This is the foot of a robot arm, between its stand and its first joint. Datum: centre of the underside, z up.

Below is a flat plate with four M8 threads on a 170 mm circle at 45°, and two 8 mm pins at (±60, 10), standing 6 mm up. Screws must go in from above.

On top, the joint's 86 mm pilot enters, and a two-part clamp pulls on a 124 mm lip whose face is at z = 93. Three 5 mm dowels on a 102 mm circle, at 0, 90 and 180°, stand 4.5 mm into you.

A 9 mm lead comes up through the stand or in from the +y side. Its gland sits on a 38 mm plate held by three M3 screws on a 29 mm circle; with a ferrite sleeve this hangs down 62 mm.

Emergency stops bring 480 Nm of tilt and 415 Nm about z. Keep it light, two people lift the arm. 1,000 a year.

Nearly every face is round about one axis and needs a machined fit, so I turn it from 6061 bar and mill the rest. The foot is 190 mm across and tapers to 150 mm under the clamp lip.

The hanging gland sets the height inside. An 8 mm roof with its underside at z = 72 leaves 10 mm below the ferrite. The cavity is turned, then widened by milling in three steps that follow the cone and leave a wall of 4 mm or more. Metal stays as bosses round the bolts and pins.

Scallops in the cone let the M8 screws in from above. Their seats are at z = 16, sunk 10 mm. A tilt of 480 Nm away from one screw pulls it with 480 / (2 × 0.085) = 2.8 kN.

One pin has a round hole and the other a slot, so their spacing can't jam. A 13 mm notch at +y passes the lead. From there it can't turn up into a hanging ferrite: a 9 mm lead needs a bend of about 28 mm radius, and only 10 mm are free. So for side entry I put the 32 mm ferrite on the lead outside the foot, next to the notch. That leaves 42 mm below the gland, and from the notch's middle the bend reaches up to 6.5 + 28 = 34.5 mm. A lead that comes up through the stand keeps its ferrite under the gland. The roof also has four small blind holes. The part is tumbled to break its edges, then anodised.

CAD program (FreeCAD, mm):

```python
"""Base."""

import math

import FreeCAD as App
import Part
from FreeCAD import Vector

LEAD_IN = 0.5
CLAMP_FACE = 7
LIP_DROP, NECK_DROP, LIP_TIP, LIP_ROOT = 13, 15, 3.2, 3.75  # with 4 N m on the clamp screws the lips bend with 75 MPa at most
DOWEL_ANGLES = (0, 90, 180)
DOWEL_PLAY = 0.1

BASE_R, BASE_FOOT, BASE_HEIGHT = 95, 20, 86
LARGE_PORT_R, LARGE_PORT_PILOT_R, LARGE_PORT_DOWEL_R = 75, 43, 51
LARGE_PORT_DOWEL = 5  # twice as long as it is thick
LARGE_PORT_DOWEL_DEPTH = LARGE_PORT_DOWEL + 0.5
LARGE_R = 75
BASE_BOLT_R, BASE_BOLT_HOLE, BASE_BOLT_BORE, BASE_BOLT_SEAT = 85, 8.5, 13.6, 16
SCALLOP_Z, SCALLOP_R, SCALLOP_AT = 26, 20, 97.5
BASE_CAVITY_R, BASE_ROOF, BASE_ROOF_T, BASE_PIN, BASE_PIN_DEPTH = 52, 72, 8, 8, 9
BASE_PINS = [(side * 60, 10) for side in (1, -1)]  # the hole, the slot
POCKET_STEPS, POCKET_CORNER = ((76, 66), (81, 46), (87, 24)), 13  # radius, depth
PIN_BOSS_R, BOLT_BOSS_R, LOBE_AT, LOBE_R = 11, SCALLOP_R + 4.5, (51, 34), 15
CABLE_NOTCH = 13  # a lead that comes in here has its ferrite outside the foot
GLAND_HOLE = 17
GLAND_SCREW_R = 14.5
GLAND_SCREWS = (30, 150, 270)
ROOF_HOLES, ROOF_HOLE, ROOF_HOLE_DEPTH = [(side * 21, y) for side in (1, -1) for y in (14, 38)], 3, 4
DIAGONALS = (45, 135, 225, 315)
Z_AXIS = Vector(0, 0, 1)


def polar(r, degrees):
    return Vector(r * math.cos(math.radians(degrees)), r * math.sin(math.radians(degrees)), 0)


def around(shape, angles):
    """Copies of a shape, turned about z."""
    return [shape.rotated(Vector(0, 0, 0), Z_AXIS, a) for a in angles]


def socket_lip(z):
    """From the shoulder round the lip to the mouth of the pilot bore."""
    face = z + CLAMP_FACE
    neck_r, lip_r = LARGE_PORT_R - NECK_DROP, LARGE_PORT_R - LIP_DROP
    return [(neck_r, z), (neck_r, face - LIP_ROOT), (lip_r, face - LIP_TIP), (lip_r, face),
            (LARGE_PORT_PILOT_R + LEAD_IN, face), (LARGE_PORT_PILOT_R, face - LEAD_IN)]


def base_profile():
    top = BASE_ROOF + BASE_ROOF_T
    return [(BASE_CAVITY_R, 0), (BASE_R - LEAD_IN, 0), (BASE_R, LEAD_IN), (BASE_R, BASE_FOOT), (LARGE_R, BASE_HEIGHT), *socket_lip(BASE_HEIGHT),
            (LARGE_PORT_PILOT_R, top), (GLAND_HOLE / 2, top), (GLAND_HOLE / 2, BASE_ROOF), (BASE_CAVITY_R, BASE_ROOF)]


def pin_boss(side, depth):
    """The boss of a pin and the web to its nearest bolt."""
    pin = Vector(side * 60, 10, 0)
    lobe = Vector(side * LOBE_AT[0], LOBE_AT[1], 0)
    start = pin - Vector(0, PIN_BOSS_R, 0)
    end = pin + (lobe - pin).normalize() * PIN_BOSS_R
    arc = Part.Arc(start, pin - Vector(side * PIN_BOSS_R, 0, 0), end).toShape()
    web = Part.makePolygon([end, lobe, polar(SCALLOP_AT, 90 - side * 45), Vector(side * BASE_R, start.y, 0), start])
    return Part.Face(Part.Wire([arc, *web.Edges])).extrude(Vector(0, 0, depth))


def base_pocket(r, depth):
    """One step of the cavity. It leaves a boss at each bolt and pin, with a web between the pin and its nearest bolt."""
    bolt_boss = Part.makeCylinder(BOLT_BOSS_R, depth, Vector(SCALLOP_AT, 0, 0))
    pocket = Part.makeCylinder(r, depth).cut(around(bolt_boss, DIAGONALS) + [pin_boss(side, depth) for side in (1, -1)])
    pocket = pocket.removeSplitter()
    corners = [e for e in pocket.Edges if math.isclose(math.hypot(e.CenterOfMass.x, e.CenterOfMass.y), r, abs_tol=0.01)]
    return pocket.makeFillet(POCKET_CORNER, corners)


profile = [Vector(r, 0, z) for r, z in base_profile()]
part = Part.Face(Part.makePolygon(profile + profile[:1])).revolve(Vector(0, 0, 0), Z_AXIS, 360)
for radius, depth in POCKET_STEPS:
    part = part.cut(base_pocket(radius, depth)).removeSplitter()

# a round lobe hollows each web, with its seam in the open cavity
for side, turn in ((1, 180), (-1, 0)):
    lobe = Vector(side * LOBE_AT[0], LOBE_AT[1], 0)
    part = part.cut(Part.makeCylinder(LOBE_R, POCKET_STEPS[0][1], lobe).rotated(lobe, Z_AXIS, turn))
part = part.removeSplitter()

part = part.cut(around(Part.makeCylinder(SCALLOP_R, BASE_HEIGHT, Vector(SCALLOP_AT, 0, SCALLOP_Z)), DIAGONALS))
part = part.cut(around(Part.makeCylinder(BASE_BOLT_HOLE / 2, SCALLOP_Z, Vector(BASE_BOLT_R, 0, 0)), DIAGONALS))
part = part.cut(around(Part.makeCylinder(BASE_BOLT_BORE / 2, SCALLOP_Z - BASE_BOLT_SEAT, Vector(BASE_BOLT_R, 0, BASE_BOLT_SEAT)), DIAGONALS))

part = part.cut(Part.makeCylinder(BASE_PIN / 2, BASE_PIN_DEPTH, Vector(*BASE_PINS[0], 0)))
x, y = BASE_PINS[1]
pin_r = BASE_PIN / 2
a, b = Vector(x - 1, y - pin_r, 0), Vector(x + 1, y - pin_r, 0)
c, d = Vector(x + 1, y + pin_r, 0), Vector(x - 1, y + pin_r, 0)
slot = Part.Wire([
    Part.LineSegment(a, b).toShape(),
    Part.Arc(b, Vector(x + 1 + pin_r, y, 0), c).toShape(),
    Part.LineSegment(c, d).toShape(),
    Part.Arc(d, Vector(x - 1 - pin_r, y, 0), a).toShape(),
])
part = part.cut(Part.Face(slot).extrude(Vector(0, 0, BASE_PIN_DEPTH)))

dowel_hole = Part.makeCylinder((LARGE_PORT_DOWEL + DOWEL_PLAY) / 2, LARGE_PORT_DOWEL_DEPTH,
                               Vector(LARGE_PORT_DOWEL_R, 0, BASE_HEIGHT + CLAMP_FACE - LARGE_PORT_DOWEL_DEPTH))
part = part.cut(around(dowel_hole, DOWEL_ANGLES))
part = part.cut(Part.makeBox(CABLE_NOTCH, 30, CABLE_NOTCH, Vector(-CABLE_NOTCH / 2, BASE_R - 15, 0)))
part = part.cut(around(Part.makeCylinder(3 / 2, BASE_ROOF_T, Vector(GLAND_SCREW_R, 0, BASE_ROOF)), GLAND_SCREWS))
part = part.cut([Part.makeCylinder(ROOF_HOLE / 2, ROOF_HOLE_DEPTH, Vector(x, y, BASE_ROOF)) for x, y in ROOF_HOLES])

result = part.removeSplitter()
Part.show(result)
```
